Needed: the springy side member of a pair of spectacles, +x side, 20,000 a year and as many mirrored. There is no spring in the hinge, so this part alone must let the tip spread by 15 mm for no more than 1.5 N, and return.

Measure from the hinge axis. The hinge lug holds the part's front end from 0.3 to 6 mm behind the axis, 2.85 mm outboard, pointing straight back. The lug's bore will be made to suit.

A plastic ear sleeve starts 80 mm behind the axis, 10 mm inboard and 7 mm below, heading 23 degrees inward. Within it the part runs 12 mm straight, turns 41 degrees at 20 mm radius, and runs 27.2 mm straight. That turn goes downward, leaning 14 degrees inward. An optician rebends it there, and it must keep the new curve. The temple's very tip is 123 mm behind the axis.

It lies against skin, and the whole frame must stay light.

Spreading 15 mm and returning calls for a long, thin, strong spring, so this is hard-drawn 301 stainless wire, bent on a wire former and coated for the skin.

The diameter follows from the 1.5 N. From the lug to the tip is about 120 mm. At 1.4 mm, the wire gives about 23 mm at 1.5 N, so 15 mm takes about 1 N. At 1.6 mm it would take about 1.7 N, too much. The stress where it leaves the lug is 180 N mm over 0.27 mm³, about 665 MPa, which hard-drawn wire takes without setting. It weighs about 1.6 g.

A 5.5 degree bend just behind the lug takes the wire down to the ear. A long 23 degree bow at 130 mm radius then brings it in along the head, without a corner to press. The wire runs on through the ear bend to the end of the sleeve's bore, so that it, and not the plastic, keeps the optician's curve.

The part in FreeCAD (millimetres):

```python
"""Temple right. The origin is the centre of its front end, 0.3 mm behind the hinge axis and 2.85 mm outboard; x outboard, y back, z up."""

import FreeCAD as App
import Part
from FreeCAD import Vector

WIRE_D = 1.4  # the wire runs on through the ear bend, to the end of the sleeve's bore
TIP_LEAD, TIP_DROP = 12, 27.2
EAR_BEND = ("BEND", 41, 20)
BOW = [("FEED", 8.5), ("BEND", 5.5, 30), ("TURN", 90), ("FEED", 12), ("BEND", 23, 130), ("FEED", 6), ("TURN", -76)]
EAR = [("FEED", TIP_LEAD), EAR_BEND, ("FEED", TIP_DROP)]


def walk(path, start):
    """The centre line of a bent wire that leaves start along its z and first bends toward its x."""
    edges, at = [], start
    for word, size, *radius in path:
        if word == "FEED":
            edge = Part.LineSegment(Vector(0, 0, 0), Vector(0, 0, size)).toShape()
            edge.Placement = at
            edges.append(edge)
            at = at * App.Placement(Vector(0, 0, size), App.Rotation())
        elif word == "TURN":
            at = at * App.Placement(Vector(0, 0, 0), App.Rotation(Vector(0, 0, 1), size))
        else:
            r = radius[0]
            middle, end = (
                App.Placement(Vector(0, 0, 0), App.Rotation(Vector(0, 1, 0), a), Vector(r, 0, 0))
                for a in (size / 2, size)
            )
            arc = Part.Arc(Vector(0, 0, 0), middle.Base, end.Base).toShape()
            arc.Placement = at
            edges.append(arc)
            at = at * end
    return Part.Wire(edges)


TEMPLE_START = App.Placement(
    Vector(0, 0, 0), App.Rotation(Vector(0, 0, -1), Vector(-1, 0, 0), Vector(0, 1, 0), "ZXY")
)
d = WIRE_D
path = BOW + EAR
start = TEMPLE_START

profile = Part.Wire(Part.Circle(Vector(0, 0, 0), Vector(0, 1, 0), d / 2).toShape())
result = walk(path, start).makePipeShell([profile], True, False).removeSplitter()
Part.show(result)
```
